A drone's camera head rolls on a motor behind it. This part carries that motor, and hangs on two side beams that stand on soft dampers. The datum is where roll and pitch axes cross; "behind" is toward the tail.

- Motor: 32 mm across, 11.5 long, its fixed face 62.5 mm behind, with four M2 screws on a 13 mm square and a hollow shaft for leads. Its own lead leaves that face 12.5 mm below the axis.
- On its front turns a plate, 48 to 51 mm behind, with a tail 6 mm wide and 24 long to the right. It needs ±35° and must be stopped just beyond. At the end of its roll its lower edge dips to about 21 mm below the axis, 7 to 14 mm left.
- Beams: inner faces 45.5 mm out, 11 mm high, centred 23.5 mm up, each with two screws 47.5 and 54 mm behind.
- A circuit board with screws at ±19 and ±14 mm goes on the back, under a lid that the same screws hold.
- Above 24 mm the aircraft's nose begins 65 mm behind; more than 36.3 mm out to either side it does so from 11 mm up. Beside the beams its horns leave room to 51.5 mm out; everything sways by 2.5 mm.
- Rain. 300 a year.

Shroud, motor mount and beam seats lie at right angles to each other. One print in PA12 powder replaces an assembly, and 300 a year would not pay for a mould with so many slides.

The shroud is a drum of 36 mm radius with a 1.8 mm wall, flattened 22 mm below the axis. Its 2 mm back plate carries the motor and has a bore for the leads. Above 21 mm the back steps forward to 61.8 mm, which leaves 3.2 mm to the nose against 2.5 of sway. Lower down, the drum's back edge has a chamfer of 1.5 mm and passes 2.8 mm from the nose's side corners. With the front edge's 0.6 mm it would pass at 2.2 mm, and a full sway toward a corner would touch by 0.3 mm. The front edge keeps 0.6 mm, since 1.5 would leave only 0.3 mm of the wall there.

Shoulders reach out to the beams. Each has a channel 11.3 mm high, so its lips take the tilting load and the two screws only clamp.

Two bonded 3 mm steel pins stop the tail at 38°, clear of the working range. Ribs tie their bosses to the rim. The turning plate would touch the floor first, so a notch 7 mm wide and 2 deep lets it pass.

Four bosses behind hold the board.

The model, in CadQuery:

```python
"""Gimbal frame. The roll motor's shroud, with a shoulder on each side for a beam."""

import math
import cadquery as cq

GIMBAL = (0, -140, 48)
ROLL_RANGE = 35
ROLL_MOTOR = (32, 11.5)
MOTOR_SQUARE = [(s * 6.5, t * 6.5) for s in (1, -1) for t in (1, -1)]  # the gimbal motors' four M2
YOKE_Y = 48
YOKE_T = 3
ROLL_PIN = (3, 12)
ROLL_PIN_R = 21
OVERRUN = 3
DRUM_R, DRUM_FLAT, DRUM_BACK = 36, -22, YOKE_Y + YOKE_T + ROLL_MOTOR[1]
DRUM_STEP = 21
YOKE_RELIEF_X, YOKE_RELIEF = (7, 14), 2  # the yoke dips into the shroud's floor at the end of its roll
CAP_SCREWS, ROLL_LEAD_Z = [(s * 19, z) for s in (1, -1) for z in (-14, 14)], -12.5
EAR = (70, 73)
SWAY = 2.5
BEAM_X = 45.5
BEAM_T = 3.5
BEAM_HALF = 5.5
BEAM_LIP = 2
BEAM_SCREWS = (47.5, 54)
BEAM_Z, BEAM_END = sum(EAR) / 2 - GIMBAL[2], DRUM_BACK - 4


def polar(r, degrees):
    return r * math.cos(math.radians(degrees)), r * math.sin(math.radians(degrees))


def rod(d, start, end, spots=((0, 0),)):
    """Round bars along y, at spots (x, z)."""
    return cq.Workplane("XZ", origin=(0, start, 0)).pushPoints(list(spots)).circle(d / 2).extrude(start - end)


def block(x, y, z):
    size = (x[1] - x[0], y[1] - y[0], z[1] - z[0])
    return cq.Workplane("XY").box(*size, centered=False).translate((x[0], y[0], z[0]))


drum = (
    rod(2 * DRUM_R, YOKE_Y, DRUM_BACK + 2)
    .faces(">Y").edges().chamfer(1.5)  # the back edge sways clear of the nose's side corners
    .faces("<Y").edges().chamfer(0.6)
)

shoulder = (
    cq.Workplane("XY", origin=(0, 0, BEAM_Z - BEAM_HALF))
    .polyline([(BEAM_X, BEAM_END), (20, BEAM_END), (20, YOKE_Y + 1), (35, YOKE_Y + 1), (BEAM_X, YOKE_Y - 8)])
    .close()
    .extrude(2 * BEAM_HALF)
    .union(block((BEAM_X - 3, BEAM_X + BEAM_T), (YOKE_Y - 5, BEAM_END),
                 (BEAM_Z - BEAM_HALF - BEAM_LIP, BEAM_Z + BEAM_HALF + BEAM_LIP)))  # the beam lies in a channel
    .cut(block((BEAM_X, BEAM_X + BEAM_T), (0, BEAM_END),
               (BEAM_Z - BEAM_HALF - 0.15, BEAM_Z + BEAM_HALF + 0.15)))
)
beam_holes = (
    cq.Workplane("YZ", origin=(BEAM_X - 6.5, 0, 0))
    .pushPoints([(y, BEAM_Z) for y in BEAM_SCREWS])
    .circle(1.8 / 2)
    .extrude(6.5)
)
shoulder = shoulder.cut(beam_holes)

room = (
    rod(2 * DRUM_R - 3.6, YOKE_Y - 1, DRUM_BACK)
    .cut(block((-50, 50), (0, 80), (-50, DRUM_FLAT + 1.6)))
    .cut(block((-50, 50), (DRUM_BACK - SWAY, 80), (DRUM_STEP - 1.8, 50)))
)

part = (
    drum.union(shoulder)
    .union(shoulder.mirror("YZ"))
    .cut(block((-50, 50), (0, 80), (-50, DRUM_FLAT)))
    .cut(room)
)

# motor, board and stop pins
part = (
    part.union(rod(5.6, DRUM_BACK - 3, DRUM_BACK + 5, CAP_SCREWS))
    .cut(rod(1.8, DRUM_BACK - 2, DRUM_BACK + 5, CAP_SCREWS))
    .cut(rod(2.4, DRUM_BACK, DRUM_BACK + 2, MOTOR_SQUARE))
    .cut(rod(8, DRUM_BACK, DRUM_BACK + 2))
    .cut(rod(3, DRUM_BACK, DRUM_BACK + 2, [(0, ROLL_LEAD_Z)]))
)

angle = ROLL_RANGE + OVERRUN + math.degrees(math.asin(4.5 / ROLL_PIN_R))
pin_angles = [180 + s * angle for s in (1, -1)]
web = (
    block((ROLL_PIN_R - 3.5, DRUM_R - 1), (YOKE_Y + YOKE_T + 1.5, DRUM_BACK + 1), (-3.5, 3.5))
    .edges("|Y").fillet(1)
)
for a in pin_angles:
    part = part.union(
        web.rotate((0, 0, 0), (0, 1, 0), -a)
        .intersect(block((-50, 50), (0, 80), (DRUM_FLAT + 1, 50)))
    )

relief = (
    block(YOKE_RELIEF_X, (YOKE_Y - YOKE_RELIEF, YOKE_Y + YOKE_RELIEF), (DRUM_FLAT, 0))
    .edges("|Z").fillet(1)
)
part = (
    part.cut(rod(ROLL_PIN[0] + 0.15, YOKE_Y, YOKE_Y + ROLL_PIN[1], [polar(ROLL_PIN_R, a) for a in pin_angles]))
    .cut(block((-50, 50), (DRUM_BACK + 1.8 - SWAY, 80), (DRUM_STEP, 50)))
    .cut(relief)
)

result = part
```
